- Holds a robot vacuum's filter in its bin; the owner changes both as one cartridge, by hand, from above.
- Datum: bin floor, centreline, and front face of the partition that it seals on. Air flows rearward.
- Pleated paper: 100.5 x 36.2 x 8.4 mm. Mesh ahead of it: 100.2 x 35.9 x 0.5.
- Foam gasket on the rear rim: 104 x 39.7, 3 thick, squeezed to about 2.
- Two side grooves, 104.3 apart at their bottoms, end 34.7 above the floor. Their front lips overlap 2.5 at each side and stand 13.3 from the partition at the floor; the gap widens upward by 1.2 degrees.
- The bin's roof starts 2 behind the partition's face, 39.7 above the floor. The lid's underside is at 41.1.
- It must not go in upside down or back to front.
- Load: 600 Pa when clogged.
- 50,000 a year, and spares.

A clogged filter feels 600 Pa x 104 x 39.7 mm = 2.5 N, which pushes it onto its gasket. A light ABS moulding is enough: 104 x 39.7 x 11 mm, with 1.6 mm walls and an open back for mesh and paper. Four windows in the 1.4 mm front face, with 2 mm bars between them, leave about 29 cm² for the air.

The groove widens upward, so a plain frame would sit loose at the top and leak there. A wedge at each side of the front, 0.3 mm proud at the bottom and 1.1 at the top, takes up that taper and squeezes the gasket evenly.

Two ears near the top stay above the grooves when the frame is the right way up. Upside down, they land on the grooves' ends. A pull tab, 24 mm wide, stands out 10 mm forward for the fingers. Back to front, it lands on the roof.

The part in build123d (millimetres):

```python
"""Filter frame. Its origin is the middle of the rear rim, 19.85 above the bin's floor and 2 ahead of the partition; y is up and z forward, against the air."""

import math
from build123d import *

WALL = 2
DRAFT = 1
STEEP = 0.6  # draft of the frame's walls and ears, and of the partition and the grooves' lips
BIN_FOOT = 11.3
BIN_TOP = 53
BIN_FLOOR = BIN_FOOT + WALL
FILTER = (104, BIN_TOP - BIN_FLOOR, 11)
SIDES = (1, -1)
CUT = Mode.SUBTRACT


def tan(angle):
    return math.tan(math.radians(angle))


def flat(points, r=0):
    """A polygon in XY, with rounded corners."""
    face = Face(Wire.make_polygon(points))
    return face.fillet_2d(r, face.vertices()) if r else face


def rect(x0, x1, y0, y1, r=0):
    return flat([(x0, y0), (x1, y0), (x1, y1), (x0, y1)], r)


def pad(x, y, length, width, r=0):
    return rect(x - length / 2, x + length / 2, y - width / 2, y + width / 2, r)


def prism(face, z0, z1, draft=DRAFT):
    """The outline at z0, narrowing by its draft toward z1."""
    solid = Solid.extrude(Pos(0, 0, z0) * face, (0, 0, z1 - z0))
    if not draft:
        return solid
    walls = [f for f in solid.faces() if abs(f.normal_at().Z) < 0.5]
    return solid.draft(walls, Plane((0, 0, z0), z_dir=(0, 0, z1 - z0)), draft)


length, height, deep = FILTER
with BuildPart() as frame:
    add(prism(pad(0, 0, length, height, 1), 0, deep, STEEP))
    add(prism(pad(0, 0, length - 3.2, height - 3.2), 0, deep - 1.4, STEEP), mode=CUT)
    with BuildSketch(Plane.XY.offset(deep)):
        with GridLocations(length / 4 - 1.6, 0, 4, 1):
            RectangleRounded(length / 4 - 3.6, height - 7, 1)
    extrude(amount=-2, mode=CUT)
    # a pull tab, which lands on the roof if the filter is back to front, and two ears, which land on the grooves if it is upside down
    add(prism(pad(0, height / 2 - 2.2, 24, 1.8), deep - 1, deep + 10))
    add([prism(pad(s * (length / 2 + 0.75), height / 2 - 2.6, 3.5, 2), 0, deep - 1, STEEP) for s in SIDES])
    # wedges that take up the grooves' draft, so that the gasket is squeezed evenly
    low, high = 1 - height / 2, height / 2 - 1
    wedge = flat([(low, deep - 1), (high, deep - 1), (high, deep + 0.32 + (high - low) * tan(2 * STEEP)), (low, deep + 0.32)])
    add([Solid.extrude(Plane.YZ.offset(s * (length / 2 - 1.2) - 0.6) * wedge, (1.2, 0, 0)) for s in SIDES])

result = frame.part
```
